Please design the middle section of a small servo's housing, 200,000 a year. Datum: centre of the base; x away from the lead, z up.

- Cover below z 1.8, top case above z 16.8; outside 36 × 15.4 mm. Four 1.6 mm screws pass through at x ±16.2, y ±5.9.
- From below: a 12 × 12 motor on x 9.9, face at z 14.6, pilot 4 × 0.5, its 2.34 mm pinion reaching z 17.3; and a 9 mm square potentiometer on x −6.5, top at z 14.6, bush 3 × 3. Two 1.6 × 4 mm screws at x −12.8 and −0.2, y 0, clamp the potentiometer, their 5 mm washer heads against its underside at z 11. The control board, 12.8 mm wide but only 7.6 mm from its outer end to x −14.1, lies at z 2.5 to 3.3 from x −15.7 to 2, and needs ledges above it and a stop at its inner end. The lead's sleeve, 5.2 × 2.7 mm, passes the wall at x −18, z 3.9.
- Above: 1.2 mm gear pins on x 2.7 (from z 13.2) and x 9.9 (from z 18.8). A 12.8 mm wheel turns on the first at z 15.85 to 16.75. An 11.84 mm gear on the second, from z 17.15, has a hollow 5.1 mm wide to z 18.25, then narrowing to 3.5 up to z 21.05.
- A 5 × 8 × 2.5 bearing stands on x −6.5 at z 19.05; its inner ring takes 50 N downward.

Motor and gears share one set of centres, so one ABS moulding holds both, cored from above and below. A 1 mm deck at z 14.6 divides it; the walls are 1.1 mm.

The second pin stands right over the motor pinion. A bridge 4.6 mm across, narrowing to 3 mm, spans the pinion inside the gear's hollow and carries the pin. It is cut open toward x 2.7, where the large wheel reaches in. Its 3 mm boss overhangs that wheel by 0.7 mm, so the wheel must slide in from the side, and the locating lip is left open there.

The pins press into 1.18 mm seats, 2.6 and 2.2 mm deep. A tower on x −6.5 takes the potentiometer's bush inside and the bearing on top. Its 5.8 mm shoulder bears the 50 N at about 12 MPa. A cross rib braces it.

Below the deck, an arc cradles the motor and two ribs key the potentiometer.

The part in build123d (millimetres):

```python
"""Middle case."""

from collections import namedtuple
from math import atan2, degrees, radians, tan
from build123d import *

CASE_L, CASE_W, CASE_R = 36, 15.4, 0.8
WALL, RIB = 1.1, 1.1
DRAFT = 0.5
EDGE = 0.2  # radius of the moulded edges
SEAM = 0.15  # chamfer along each seam
COVE = 0.3  # radius of the inside corners
LEAD_IN = 0.3
PLAY = 0.05  # round lips and in seats that locate
SNUG = 0.02  # in the seats that set the centre distances
END_PLAY = 0.1
LOWER_SEAM, UPPER_SEAM = 1.8, 16.8
ROOM_L, ROOM_W = CASE_L - 2 * WALL, CASE_W - 2 * WALL
SCREW_X, SCREW_Y = 32.4, 11.8
SCREW_PILOT = 1.35
SCREW_PASSAGE = 1.75
POST, POST_R = 3.7, 1.8  # corner posts, measured from the outside
Gear = namedtuple("Gear", "module teeth shift tip root foot")  # the last three are diameters; the round root ends at the foot
WHEEL_1 = Gear(0.2, 62, 0.07, 12.8, 11.94, 12.1)
WHEEL_2 = Gear(0.25, 45, 0.28, 11.84, 10.8, 11)
LAST_CENTRES, CENTRES = 9.2, 7.2  # the output mesh, and the three before it
OUTPUT_X = -6.5
MIDDLE_X = OUTPUT_X + LAST_CENTRES
MOTOR_X = MIDDLE_X + CENTRES  # the short pin stands in line with the motor
DECK_Z, DECK_T, PAD_H = 14.6, 1, 0.2
DECK_TOP = DECK_Z + DECK_T
WHEEL_1_FACE = 0.9
WHEEL_2_FACE = 1.5
THRUST_GAP = 0.05  # under each compound gear
WHEEL_GAP, TIP_GAP = 0.4, 0.2  # between wheels that overlap, of which the end play closes 0.25 at most; and from tooth tips to the case
PAD_Z = DECK_TOP + PAD_H
GEAR_1_Z = PAD_Z + THRUST_GAP
GEAR_2_Z = GEAR_1_Z + WHEEL_1_FACE + WHEEL_GAP
GEAR_3_Z = OUTPUT_Z = GEAR_2_Z + WHEEL_2_FACE + WHEEL_GAP
PIN_D, LONG_PIN, SHORT_PIN, LONG_SEAT, SHORT_SEAT, PIN_BOSS_D = 1.2, 15, 9, 2.6, 2.2, 3
PIN_SEAT_D = PIN_D - 0.02  # press fit in the middle case, down to the floor of the seat
LOWER_BEARING = (5, 8, 2.5)
TOWER_D = 5.8
LIP_T, LIP_H, LIP_OPEN_TO = 0.9, 0.8, 12.3
TOWER_TOP, BRACE_TOP = OUTPUT_Z + LOWER_BEARING[2] - LEAD_IN, OUTPUT_Z - 0.6  # the tower carries the lower bearing
BRIDGE_D, BRIDGE_BORE, BRIDGE_CUT, BRIDGE_FOOT_D, BRIDGE_FOOT_H = 4.6, 3.1, 0.6, 6, 1
BRIDGE_CEILING, BRIDGE_EAVE, BRIDGE_TOP = 17.9, 18.2, 21
PINS = [(MIDDLE_X, PAD_Z, LONG_SEAT, LONG_PIN), (MOTOR_X, BRIDGE_TOP, SHORT_SEAT, SHORT_PIN)]  # place, mouth and depth of the seat, length
CRADLE_Z, CRADLE_W = 8, 9.2
KEY_H = 2.8  # ribs that key the potentiometer
MOTOR_D = 12
MOTOR_PILOT_D = 4
MOTOR_PILOT_H = 0.5
POT_W = 9
POT_H = 3.6
POT_BUSH_D = 3
POT_Z = DECK_Z - POT_H
CLAMP_BOSS_D = 3.4
CLAMP_GAP = 0.1  # the bosses end short, so that the washer heads bear on the potentiometer first
CLAMP_XS = [OUTPUT_X + side * (POT_W / 2 + 2 * PLAY + CLAMP_BOSS_D / 2) for side in (-1, 1)]
BOARD_TO = 2
BOARD_T = 0.8
BOARD_Z = 2.5
LEDGE = 1.0
LEAD_Z = 3.9
RELIEF_R = 1.0
NECK = (5.2, 2.7)
ON_BASE = (Align.CENTER, Align.CENTER, Align.MIN)
SLOPE = tan(radians(DRAFT))


def tapered(sketch, root, tip):
    """The sketch drawn out from height root to height tip, narrowing by the draft."""
    solids, neutral = [], Plane((0, 0, root), z_dir=(0, 0, tip - root))
    for face in sketch.faces():
        with BuildPart(mode=Mode.PRIVATE) as prism:
            extrude(Pos(0, 0, root) * face, amount=abs(tip - root), dir=neutral.z_dir)
            draft(prism.faces().filter_by(Plane.XY, reverse=True), neutral, DRAFT)
        solids.append(prism.part)
    return solids


def rod(x, y, d, z0, z1):
    """An upright cylinder between two heights."""
    return Solid.make_cylinder(d / 2, abs(z1 - z0), Plane((x, y, min(z0, z1))))


def cone(x, y, d, root, tip):
    """A round boss or core pin, d across at height root, narrowing by the draft."""
    return Solid.make_cone(d / 2, d / 2 - SLOPE * abs(tip - root), abs(tip - root), Plane((x, y, root), z_dir=(0, 0, tip - root)))


def edges_at(builder, z):
    """The level edges at height z."""
    return builder.edges().filter_by(Plane.XY).filter_by_position(Axis.Z, z - 0.01, z + 0.01)


def case_outline(corner=CASE_R):
    with BuildSketch(mode=Mode.PRIVATE) as outline:
        RectangleRounded(CASE_L, CASE_W, corner)
    return outline.sketch


def room_outline(inset=0):
    """The inside of the case, between its four corner posts."""
    with BuildSketch(mode=Mode.PRIVATE) as outline:
        Rectangle(ROOM_L - 2 * inset, ROOM_W - 2 * inset)
        with GridLocations(CASE_L, CASE_W, 2, 2):
            RectangleRounded(2 * (POST + inset), 2 * (POST + inset), POST_R + inset, mode=Mode.SUBTRACT)
    return outline.sketch


def screw_places():
    return [(sx * SCREW_X / 2, sy * SCREW_Y / 2) for sx in (-1, 1) for sy in (-1, 1)]


def motor_room():
    """What the core leaves free inside the middle case."""
    with BuildPart(mode=Mode.PRIVATE) as room:
        add(tapered(room_outline(), LOWER_SEAM, DECK_Z))
        fillet(room.edges().group_by(Axis.Z)[-1], COVE)

        # Motor cradle: an arc tied to the side walls, and a rib on each of the two far posts
        cradle_r, rib = MOTOR_D / 2 + PLAY, RIB + 2 * SLOPE * (DECK_Z - CRADLE_Z)
        to_post = degrees(atan2(SCREW_Y / 2, SCREW_X / 2 - MOTOR_X))
        with BuildSketch(mode=Mode.PRIVATE) as cradle:
            with Locations((MOTOR_X, 0)):
                Circle(cradle_r + rib)
                Rectangle(MOTOR_D, CRADLE_W, align=(Align.MAX, Align.CENTER), mode=Mode.INTERSECT)
                with Locations((-(CRADLE_W + rib / 2) / 2, 0)):
                    Rectangle(rib, CASE_W)
                for side in (-1, 1):
                    Rectangle(cradle_r + rib, rib, rotation=side * to_post, align=(Align.MIN, Align.CENTER))
                Circle(cradle_r, mode=Mode.SUBTRACT)
        add(tapered(cradle.sketch, DECK_Z, CRADLE_Z), mode=Mode.SUBTRACT)

        # The boss of the long pin hangs beside the motor
        with BuildSketch(mode=Mode.PRIVATE) as boss:
            with Locations((MIDDLE_X, 0)):
                Circle(PIN_BOSS_D / 2 + EDGE)
            with Locations((MOTOR_X, 0)):
                Circle(cradle_r + RIB / 2, mode=Mode.SUBTRACT)
        add(tapered(boss.sketch, DECK_Z, PAD_Z - LONG_SEAT - DECK_T), mode=Mode.SUBTRACT)

        # Two cross ribs key the potentiometer, and run down the walls as ledges for the board
        ledge_t = RIB + 2 * SLOPE * (DECK_Z - BOARD_Z)
        key_xs = [OUTPUT_X + side * (POT_W + 2 * PLAY + ledge_t) / 2 for side in (-1, 1)]
        with BuildSketch(mode=Mode.PRIVATE) as keys:
            with Locations([(x, 0) for x in key_xs]):
                Rectangle(ledge_t, CASE_W)
        add(tapered(keys.sketch, DECK_Z, DECK_Z - KEY_H), mode=Mode.SUBTRACT)
        for xs, end in ((key_xs, BOARD_Z + BOARD_T + END_PLAY), ([BOARD_TO + END_PLAY + ledge_t / 2], BOARD_Z + EDGE)):
            with BuildSketch(mode=Mode.PRIVATE) as ledges:
                with Locations([(x, side * ROOM_W / 2) for x in xs for side in (-1, 1)]):
                    Rectangle(ledge_t, 2 * LEDGE)
            add(tapered(ledges.sketch, DECK_Z, end), mode=Mode.SUBTRACT)
        for x in CLAMP_XS:
            add(cone(x, 0, CLAMP_BOSS_D, DECK_Z, POT_Z + CLAMP_GAP), mode=Mode.SUBTRACT)
    return room.part


def lead_notch():
    """The opening for the strain relief, open toward the bottom cover."""
    with BuildPart(mode=Mode.PRIVATE) as notch:
        with BuildSketch(Plane.YZ.offset(-CASE_L / 2)):
            with Locations((0, LEAD_Z + NECK[1] / 2)):
                RectangleRounded(NECK[0], 2 * NECK[1], RELIEF_R, align=(Align.CENTER, Align.MAX))
        extrude(amount=WALL + EDGE)
    return notch.part


def bridge_profile(foot, gap, rise):
    """Half the outline of the motor bridge from height foot up, wider by gap and taller by rise."""
    r, boss_r, eave = BRIDGE_D / 2 + gap, PIN_BOSS_D / 2 + gap, BRIDGE_EAVE + rise
    return [(0, foot), (r, foot), (r, eave), (boss_r, eave + r - boss_r), (boss_r, BRIDGE_TOP + rise), (0, BRIDGE_TOP + rise)]


def tower():
    """The lower bearing sits on it, and the potentiometer's bush in it. It is braced across the case, and flat toward wheel 1."""
    with BuildPart(mode=Mode.PRIVATE) as post:
        add(cone(OUTPUT_X, 0, TOWER_D + 2 * SLOPE * (OUTPUT_Z - DECK_TOP), DECK_TOP, OUTPUT_Z))
        with BuildSketch(mode=Mode.PRIVATE) as flat:
            with Locations((MIDDLE_X, 0)):
                Rectangle(WHEEL_1.tip + 2 * TIP_GAP, CASE_W)
        add(tapered(flat.sketch, OUTPUT_Z, DECK_TOP), mode=Mode.SUBTRACT)
        add(rod(OUTPUT_X, 0, LOWER_BEARING[0] - SNUG, OUTPUT_Z, TOWER_TOP))
        chamfer(post.edges().group_by(Axis.Z)[-1], LEAD_IN)
        with BuildSketch(Plane.YZ.offset(OUTPUT_X)):
            with Locations((0, UPPER_SEAM)):
                Trapezoid(ROOM_W - 2 * LEAD_IN, BRACE_TOP - UPPER_SEAM, 60, align=(Align.CENTER, Align.MIN))
                Rectangle(ROOM_W - 2 * LEAD_IN, UPPER_SEAM - DECK_TOP, align=(Align.CENTER, Align.MAX))
        extrude(amount=RIB / 2, both=True)
    return post.part


with BuildPart() as case:
    add(tapered(case_outline(), LOWER_SEAM, UPPER_SEAM))
    chamfer(edges_at(case, UPPER_SEAM), SEAM)
    add(motor_room(), mode=Mode.SUBTRACT)
    add(lead_notch(), mode=Mode.SUBTRACT)

    # Lip that locates the top case, open where gear 1 slides in; inside it the deck is sunk, with room for wheels 1 and 2
    open_from = MIDDLE_X - WHEEL_1.tip / 2 - LEAD_IN
    with BuildSketch(Plane.XY.offset(UPPER_SEAM)):
        add(room_outline(PLAY))
        with Locations((open_from, 0)):
            Rectangle(LIP_OPEN_TO - open_from, CASE_W, align=(Align.MIN, Align.CENTER), mode=Mode.SUBTRACT)
    extrude(amount=LIP_H)
    chamfer(edges_at(case, UPPER_SEAM + LIP_H), EDGE)
    with BuildSketch(Plane.XY.offset(DECK_TOP)):
        add(room_outline(PLAY + LIP_T))
        for x, wheel in ((MIDDLE_X, WHEEL_1), (MOTOR_X, WHEEL_2)):
            with Locations((x, 0)):
                Circle(wheel.tip / 2 + TIP_GAP)
    extrude(amount=UPPER_SEAM + LIP_H - DECK_TOP, mode=Mode.SUBTRACT)

    add(tower())
    add(cone(OUTPUT_X, 0, POT_BUSH_D + 2 * PLAY, DECK_Z, TOWER_TOP), mode=Mode.SUBTRACT)

    # Bridge over the motor pinion, open toward gear 1; it carries the short pin
    with BuildPart(mode=Mode.PRIVATE) as bridge:
        with BuildSketch(Plane.XZ):
            Polygon(bridge_profile(DECK_TOP, 0, 0), align=None)
        revolve(axis=Axis.Z)
        add(rod(0, 0, BRIDGE_FOOT_D, DECK_TOP, DECK_TOP + BRIDGE_FOOT_H))
        split(bisect_by=Plane.YZ.offset(-BRIDGE_CUT))
    add(Pos(MOTOR_X, 0) * bridge.part)
    add(rod(MOTOR_X, 0, PIN_BOSS_D, BRIDGE_CEILING, BRIDGE_TOP))
    add(cone(MOTOR_X, 0, BRIDGE_BORE, DECK_Z, BRIDGE_CEILING), mode=Mode.SUBTRACT)
    add(rod(MOTOR_X, 0, MOTOR_PILOT_D + SNUG, DECK_Z, DECK_Z + MOTOR_PILOT_H + PLAY), mode=Mode.SUBTRACT)
    with Locations((MOTOR_X, 0, DECK_Z)):
        Cone((MOTOR_PILOT_D + SNUG) / 2 + EDGE, (MOTOR_PILOT_D + SNUG) / 2, EDGE, align=ON_BASE, mode=Mode.SUBTRACT)

    # Thrust pad of gear 1, pin seats, screw passages and the pilots of the sensor screws
    add(rod(MIDDLE_X, 0, PIN_BOSS_D, DECK_TOP, PAD_Z))
    for x, mouth, depth, _ in PINS:
        add(rod(x, 0, PIN_SEAT_D, mouth - depth, mouth), mode=Mode.SUBTRACT)
        with Locations((x, 0, mouth - LEAD_IN)):
            Cone(PIN_SEAT_D / 2, (PIN_SEAT_D + LEAD_IN) / 2, LEAD_IN, align=ON_BASE, mode=Mode.SUBTRACT)
    for x, y in screw_places():
        add(cone(x, y, SCREW_PASSAGE + 2 * SLOPE * (UPPER_SEAM - LOWER_SEAM), LOWER_SEAM, UPPER_SEAM), mode=Mode.SUBTRACT)
    for x in CLAMP_XS:
        add(cone(x, 0, SCREW_PILOT, POT_Z, DECK_TOP), mode=Mode.SUBTRACT)

result = case.part
```
